This plate joins a lathe chuck to its spindle. Angles are from jaw 1.
- Spindle: ISO 702-1 A2-8. Taper 139.719 mm at the face, 7°7'30" a side, nose 16 mm high; six M16 x 40 screws on 171.4 mm, from 0° every 60°; 23.8 mm drive button on that circle at 30°.
- Chuck body: 300 H6 recess, 6 mm deep. Six M20 screws on 235 mm, at 45, 75, 165, 195, 285 and 315°, reach 32 mm beyond the recess's floor. Three M10 x 35 screws from the rear hold the plate for transport, on radius 134 mm at 60, 180 and 300°.
- A 60 mm stem slides through the centre. The 164 mm collar round it can strike the front face with 82 kN.
- No screw may touch the spindle face or the collar.
- 300 a year.

Location depends on the taper and the face together, so both are ground with the plate's other face after the seat is hardened. C45 hardens well enough for that, and the plate is turned and drilled.

It is 33 mm thick. The M20 screws get 32 mm of thread, 1.6 diameters, and end 1 mm short of the spindle. From the front, the M16 heads are sunk 17 mm, 1 mm below the face the collar can strike. That leaves 16 mm under the heads and 24 mm of screw in the spindle.

The taper is 15 mm long in an 18 mm deep seat, so a 16 mm nose never bottoms; a relief behind the taper lets the wheel run out. The rim is 299.98 mm, a close fit in the recess. A 100 mm bore passes the stem and still leaves a wide face for the collar. The M10 heads are sunk 12 mm into the rear, and a 24.2 mm pocket takes the drive button.

CAD program (CadQuery, mm):

```python
"""Adapter plate. Origin: the face that seats on the spindle."""

from math import cos, radians, sin, tan
import cadquery as cq

JAW_ANGLES = (0, 120, 240)
BETWEEN_JAWS = 60
PLAY = 0.05  # here only the tolerance in height for picking edges
EDGE_BREAK = 0.4  # on the mouths of the plate's bore and holes
CLEAR = {8: 9, 10: 11, 16: 17.5, 20: 22}
SINK = {8: 15, 10: 18, 16: 26, 20: 33}
EDGE = 1
REGISTER_D = 300
MOUNT_M = 20
MOUNT_CIRCLE = 235
MOUNT_SPREAD = 15
MOUNT_ANGLES = [a + BETWEEN_JAWS + s * MOUNT_SPREAD for a in JAW_ANGLES for s in (-1, 1)]
ADAPTER_D, ADAPTER_T, ADAPTER_BORE = REGISTER_D - 0.02, 33, 100
TAPER_D, TAPER_ANGLE, TAPER_L, SEAT_DEPTH, SEAT_RELIEF_D = 139.719, 7.125, 15, 18, 138
TAPER_END_D = TAPER_D - 2 * TAPER_L * tan(radians(TAPER_ANGLE))
SPINDLE_M = 16
SPINDLE_CIRCLE = 171.4
SPINDLE_SINK = 17
BUTTON_D, BUTTON_DEPTH, BUTTON_ANGLE = 24.2, 10, 30
RETAIN_M = 10
RETAIN_R = 134
RETAIN_SINK = 12


def circle(radius, angles):
    return [(radius * cos(radians(a)), radius * sin(radians(a))) for a in angles]


MOUNT_HOLES = circle(MOUNT_CIRCLE / 2, MOUNT_ANGLES)
RETAIN_HOLES = circle(RETAIN_R, [a + BETWEEN_JAWS for a in JAW_ANGLES])
SPINDLE_HOLES = circle(SPINDLE_CIRCLE / 2, range(0, 360, 60))
BUTTON_HOLE = circle(SPINDLE_CIRCLE / 2, [BUTTON_ANGLE])

rear = cq.Workplane("XY")
front = cq.Workplane("XY", origin=(0, 0, ADAPTER_T))

plate = (
    cq.Workplane("XY")
    .circle(ADAPTER_D / 2)
    .extrude(ADAPTER_T)
    .edges("%CIRCLE")
    .chamfer(EDGE)
    .faces(">Z")
    .workplane()
    .hole(ADAPTER_BORE)
)

plate = (
    plate.cut(cq.Workplane(obj=cq.Solid.makeCone(TAPER_D / 2, TAPER_END_D / 2, TAPER_L)))
    .cut(cq.Workplane(obj=cq.Solid.makeCone(TAPER_D / 2 + EDGE, TAPER_D / 2 - EDGE, 2 * EDGE)))  # chamfered mouth
    .cut(
        cq.Workplane("XY", origin=(0, 0, TAPER_L))
        .circle(SEAT_RELIEF_D / 2)
        .extrude(SEAT_DEPTH - TAPER_L)
    )
)

plate = (
    plate.copyWorkplane(front)
    .pushPoints(MOUNT_HOLES)
    .hole(MOUNT_M)
    .copyWorkplane(front)
    .pushPoints(SPINDLE_HOLES)
    .cboreHole(CLEAR[SPINDLE_M], SINK[SPINDLE_M], SPINDLE_SINK)
    .copyWorkplane(front)
    .pushPoints(RETAIN_HOLES)
    .hole(CLEAR[RETAIN_M])
    .copyWorkplane(rear)
    .pushPoints(RETAIN_HOLES)
    .circle(SINK[RETAIN_M] / 2)
    .cutBlind(RETAIN_SINK)
    .copyWorkplane(rear)
    .pushPoints(BUTTON_HOLE)  # takes the spindle's drive button
    .circle(BUTTON_D / 2)
    .cutBlind(BUTTON_DEPTH)
)

# mouths of the bore and the holes
plate = (
    plate.edges("%CIRCLE")
    .filter(
        lambda edge: edge.radius() < TAPER_END_D / 2
        and any(abs(edge.Center().z - z) < PLAY for z in (0, SEAT_DEPTH, ADAPTER_T))
    )
    .chamfer(EDGE_BREAK)
)

result = plate
```
